This door closes the battery bay in the back of a toy remote. Take x from the middle of the bed for the two AA cells, along their row, and heights from the outer face inward.

The opening runs from x = -58.0 to 59.6 mm and is 19.8 mm wide, with R2.7 corners and a skin 1.6 mm thick. At the -x end the housing has a pocket behind the skin, 6.6 mm wide, from 1.6 to 3.4 mm deep. At x = 56 it offers a hole for a 2.2 mm screw with a 1.5 mm neck and a 3.8 mm countersunk head. The cells, up to 14.5 mm thick, have their axis at 9 mm; the bay's walls stand 7.6 mm either side of it.

IEC 62115 applies: a tool to open, and the screw must stay with the door. In a 1.5 m fall 46 g of cells hit it from inside. We build 200,000 remotes a year.

A long, thin plate held only at its two ends is the difficulty: cells that strike the middle could bow it out. I mould it in ABS, 117.2 x 19.4 x 1.6 mm, flush with the skin and 0.2 mm clear all round.

Thickening it is impossible, since the largest cell comes within 0.15 mm of its inside. But a round cell leaves room at both sides, so two ribs, 98 mm long and 3.2 mm high, run there, 6.75 mm off the axis. They make the plate about seven times stiffer.

At one end a 6 mm wide tab reaches 1.0 mm into the pocket; the door is hooked in at a slant and swung shut. At the other end is the screw. Its hole is 1.8 mm: the 2.2 mm thread is driven through once, and then the 1.5 mm neck slides freely but cannot fall out.

Five shallow grooves near the screw give a thumb some grip.

The model, in CadQuery:

```python
"""Battery door. Its outer face is z = 0, inward is +z, and the cells' axis lies over y = AA_Y, not y = 0."""

import cadquery as cq

DRAFT = 1
SKIN = 1.6
AA_Y = -22.5
DOOR_X, DOOR_W, DOOR_SCREW_X, DOOR_TAB = (-57.8, 59.4), 19.4, 56, (6, 1.2)
CAPTIVE_HEAD = 3.8
CAPTIVE_HOLE = 1.8
DOOR_RIB, DOOR_RIB_H, DOOR_RIB_Y = (98, 1.2), 3.2, 6.75

width, reach = DOOR_TAB
middle = sum(DOOR_X) / 2

tab = (
    cq.Workplane("XZ", origin=(0, AA_Y + width / 2, 0))
    .polyline([
        (DOOR_X[0] + 1.5, SKIN),
        (DOOR_X[0] + 1.2, SKIN + 1.15),
        (DOOR_X[0] - reach, SKIN + 1.15),
        (DOOR_X[0] - reach, SKIN + 0.15),
        (DOOR_X[0], SKIN),
    ])
    .close()
    .extrude(width)
)

ribs = (
    cq.Workplane("XY", origin=(middle, AA_Y, SKIN))
    .rarray(1, 2 * DOOR_RIB_Y, 1, 2)
    .rect(*DOOR_RIB)
    .extrude(DOOR_RIB_H, taper=DRAFT)
)

door = (
    cq.Workplane("XY", origin=(middle, AA_Y, 0))
    .rect(DOOR_X[1] - DOOR_X[0], DOOR_W)
    .extrude(SKIN)
    .edges("|Z")
    .fillet(2.5)
    .union(tab)
    .union(ribs)
    .faces("<Z")
    .workplane(origin=(DOOR_SCREW_X, AA_Y, 0))
    .cskHole(CAPTIVE_HOLE, CAPTIVE_HEAD, 90)
    # thumb grip
    .faces("<Z")
    .workplane(origin=(DOOR_SCREW_X - 12, AA_Y, 0))
    .rarray(2.4, 1, 5, 1)
    .rect(1.1, 11)
    .cutBlind(-0.3)
)

result = door
```
